The inner wing panel is a thin skin over ribs, and its rear side is still open. Design the upright wall that closes it into a torsion box; 120 a year.

It runs along the span, y from the aircraft's middle, between y = 350.3 and 1,109.7. The gap between the skins is 35.5 mm high at the inner end and 30.2 mm at the outer, and both skins get glued to it. Six ribs cross it at y = 356.3, 520, 750, 994, 1,036 and 1,106.7. The first is 12 mm thick, the others 6 mm. Each rib has a slot 4.2 mm wide, open at the top and reaching down to half height. The tubes are already through the ribs at that stage, so the wall must drop in from above.

A boom twists the panel with up to 340 N m at 3 g. The closed section encloses about 0.034 m².

Twist in a closed section gives a shear flow of 340 N m / (2 × 0.034 m²) = 5 N/mm. In 4 mm plywood that is 1.25 MPa, and about twice as much where a slot halves the height. Plywood bears that, glues well to ribs and skins, and fits the ribs' slots.

The web is one straight piece, 759 mm long. It tapers from 35 to 30 mm with the wing, less a glue line of 0.1 mm at each skin, taken at the rear face. The upper skin rises towards the front, so above the square-cut edge the gap opens to about 1 mm at the front face. Epoxy thickened with filler must fill that wedge.

Six slots open downwards and reach about half height, so it drops over the ribs and both keep a continuous half. They are 12.2 mm wide for the first rib and 6.2 mm for the rest. The two end slots run out at the ends. I add no lightening holes: in so low a strip they would cost stiffness and save a few grams.

Laser cutting makes outline and slots in one pass.

The model, in CadQuery:

```python
"""Inner web. Closes the inner panel's torsion box."""

import math
import cadquery as cq

BOND = 0.1  # glue line
PLAY = 0.2  # on the width of the slots for the ribs
RIM = 0.09  # trimmed off a formed shell at each glued edge
SEAM = 0.3  # between panels that come apart
RIB = 6
WEB = 4
DOUBLE_RIB = 2 * RIB  # at the root of each inner panel
ROOT_Y, JOINT_Y, CAP_Y, TIP_Y = 350, 1110, 3170, 3250
ROOT_LE, TIP_LE, ROOT_TE, OUTER_TE = 240, 22, -385, -368
CAMBER, THICKNESS, TRAILING_EDGE = 0.04, 0.15, 1.5
SKIN = 1.1  # what the sheet thins to
INNER_WEB_X = -275
BOOM_Y = 1015
HARDPOINT = (32, 36)
INNER_RIB_Y = [ROOT_Y + SEAM + DOUBLE_RIB / 2, 520, 750, BOOM_Y - (HARDPOINT[1] + RIB) / 2, BOOM_Y + (HARDPOINT[1] + RIB) / 2, JOINT_Y - SEAM - RIB / 2]


def wing_foil(y):
    """A section: y, leading edge, trailing edge, camber, thickness."""
    lead = ROOT_LE + (TIP_LE - ROOT_LE) * (y - ROOT_Y) / (TIP_Y - ROOT_Y)
    trail = ROOT_TE + (OUTER_TE - ROOT_TE) * (min(y, JOINT_Y) - ROOT_Y) / (JOINT_Y - ROOT_Y)
    return y, lead, trail, CAMBER, THICKNESS


def foil_point(foil, half, u):
    y, lead, trail, camber, thickness = foil
    s, chord = u * u, lead - trail
    mean = camber * ((0.8 * s - s * s) / 0.16 if s < 0.4 else (0.2 + 0.8 * s - s * s) / 0.36)
    depth = 5 * thickness * (0.2969 * u - 0.126 * s - 0.3516 * s ** 2 + 0.2843 * s ** 3 - 0.1036 * s ** 4)
    return cq.Vector(lead - s * chord, y, chord * (mean + half * depth) + half * s * TRAILING_EDGE)


def foil_z(foil, half, x):
    return foil_point(foil, half, math.sqrt((foil[1] - x) / (foil[1] - foil[2]))).z


def panel_span(panel):
    return (ROOT_Y + SEAM, JOINT_Y - SEAM) if panel == "inner" else (JOINT_Y, CAP_Y - RIM)


def lightening(foil, x):
    """A hole midway between the skins: x, z, diameter."""
    top, bottom = foil_z(foil, 1, x), foil_z(foil, -1, x)
    return x, (top + bottom) / 2, round(0.6 * (top - bottom))


def halving(y):
    """The height at which the inner panel's web and a rib pass through each other."""
    return round(lightening(wing_foil(y), INNER_WEB_X)[1])


def inner_rib_thickness(k):
    return DOUBLE_RIB if k == 1 else RIB


def web_outline(foils, x):
    """A web between the skins, with its thinner face at x; its own x runs along the span."""
    return [(foil[0], foil_z(foil, half, x) - half * (SKIN + BOND)) for half in (-1, 1) for foil in foils[::-half]]


web = (
    cq.Workplane("XY")
    .polyline(web_outline([wing_foil(y) for y in panel_span("inner")], INNER_WEB_X - WEB / 2))
    .close()
    .extrude(WEB / 2, both=True)
)
for k, y in enumerate(INNER_RIB_Y, 1):
    slot = cq.Workplane("XY").box(inner_rib_thickness(k) + PLAY, 100, 2 * WEB)
    web = web.cut(slot.translate((y, halving(y) - 100 / 2, 0)))

result = web
```
